A mast that carries a rock drill and a splitter swings 40° each way beside a fixed beam. Design the plate that closes its lower end; 40 a year.

Datum is the swing axis: x across, y away from the beam.

- Four guide rods, 39.94 in diameter, M16 threads in their ends: (±45, 45), (±185, 45).
- Two stays, 25 in diameter, M12 threads: (±225, −50).
- Two feed screws ending in 20 mm journals, in bronze bushes 26 outside: (±140, 0).
- Two rubber buffers with M8 studs, on the upper face: (±88, 16).
- Below, on the axis, a 40 mm journal with an M16 bolt through it. It turns in a bronze bush, whose flange, 64 across, bears on the plate's lower face. Together they carry the mast.

The beam is 120 wide, and its face lies at y = −75. The splitter, 108 across, slides past at (−188, 132).

A stalled feed pushes with 11 kN. Rock dust and water are everywhere.

Everything here depends on position, so one plate holds it all: 25 mm S355, cut to outline, then bored from both faces, and tapped for grease from the edge toward the beam.

The rods enter sockets 39.96 wide and 12 deep in the upper face, which hold them upright. M16 bolts pull them in from below, against the remaining 13 mm. The edge away from the beam is at y = 75. That leaves 10 mm of wall beyond the sockets, and the splitter passes with 3 mm to spare.

On the axis, an 80 mm boss has a 40 mm seat, 5 deep, in the lower face, with an M16 thread behind it to clamp the journal. The flange of the journal's bush runs on the ring round the seat, which stays unpainted. As drawn, no grease reaches that bush or the ring: the bracket that holds the bush needs an M6 grease nipple, from its edge away from the beam into its bore at mid-thickness.

The feed screws' bushes sit in 56 mm lobes. With the mast swung 40°, a lobe comes within 19 mm of the beam's side, so it should not grow much. Without grease these bushes would soon wear in this dust, so each lobe has an M6 thread for a grease nipple, from its edge at y = −28 into the bore at mid-thickness. The bushes themselves are still plain, and would shut the grease out: their designer is asked for a 3 mm hole through each one's wall at mid-length, to meet the thread. The nipple comes no nearer to the beam's side than the lobe does. Two arms reach back to the stays, which keep the plate square to the rods. The buffers screw into M8 threads.

CAD program (CadQuery, mm):

```python
"""Foot plate. It is drawn upside down: z = 0 is its upper face, and z runs down."""

import cadquery as cq

RUN = 0.06  # a pin or rod under its bush
LEAD_IN = 0.6  # the chamfer at the mouth of a bore in a plate
CLEAR = {3: 3.4, 4: 4.5, 5: 5.5, 6: 6.6, 8: 9, 10: 11, 12: 13.5, 16: 17.5, 20: 22}
PIN = 40
NIPPLE = 6  # grease nipples are M6
MAST_T = 25
ROD_SEAT = 12
JOURNAL_SEAT = 5
SCREW_Y = 140
GUIDES = [(45, 45), (185, 45)]
BUFFER_AT = (88, 16)
MAST_STAY = (225, -50)
MAST_HALF = 225
ROD_D = 40
ROD_SOCKET = ROD_D - RUN + 0.02  # a guide rod's seat in the mast's plates


def across_both(spots):
    return [(s * y, z) for y, z in spots for s in (-1, 1)]


ALL_GUIDES = [(side * y, z) for side in (1, -1) for y, z in GUIDES]
SCREWS = [(SCREW_Y, 0), (-SCREW_Y, 0)]
MAST_STAYS = across_both([MAST_STAY])
BUFFERS = across_both([BUFFER_AT])


def mast_plate(lobe, arm_corners, arm_radius):
    """Its arms reach back to the stays, which keep the plates square to the rods."""
    arm = (
        cq.Workplane("XY")
        .polyline(arm_corners)
        .close()
        .extrude(MAST_T)
        .edges("|Z")
        .edges("<Y")
        .fillet(arm_radius)
    )
    rod_seats = cq.Workplane("XY").pushPoints(ALL_GUIDES).circle(ROD_SOCKET / 2).extrude(ROD_SEAT)
    return (
        cq.Workplane("XY")
        .box(2 * MAST_HALF, GUIDES[1][1] + 30, MAST_T, centered=(True, False, False))
        .edges("|Z")
        .fillet(24)
        .union(arm)
        .union(arm.mirror("YZ"))
        .union(cq.Workplane("XY").circle(80 / 2).extrude(MAST_T))
        .union(cq.Workplane("XY").pushPoints(SCREWS).circle(lobe / 2).extrude(MAST_T))
        .faces(">Z")
        .workplane(origin=(0, 0, MAST_T))
        .pushPoints(ALL_GUIDES)
        .hole(CLEAR[16])
        .pushPoints(MAST_STAYS)
        .hole(CLEAR[12])
        .pushPoints(BUFFERS)
        .hole(8)
        .cut(rod_seats)
    )


y, z = MAST_STAY
plate = mast_plate(56, [(y - 65, 30), (y - 15, z - 22), (y + 25, z - 22), (MAST_HALF, 30)], 18)
plate = (
    plate.faces(">Z")
    .workplane(origin=(0, 0, MAST_T))
    .pushPoints([(0, 0)])
    .cboreHole(16, PIN, JOURNAL_SEAT)
    .pushPoints(SCREWS)
    .hole(26)
)

# lead-ins at the mouths of the seats and the screws' bores
plate = (
    plate.faces("<Z or >Z")
    .edges("%CIRCLE")
    .filter(lambda e: e.IsClosed() and e.radius() > 10)
    .chamfer(LEAD_IN)
)

# from each screw's bore out through the edge of its lobe
nipples = (
    cq.Workplane("XZ")
    .pushPoints([(x, MAST_T / 2) for x, _ in SCREWS])
    .circle(NIPPLE / 2)
    .extrude(30)
)

result = plate.cut(nipples)
```
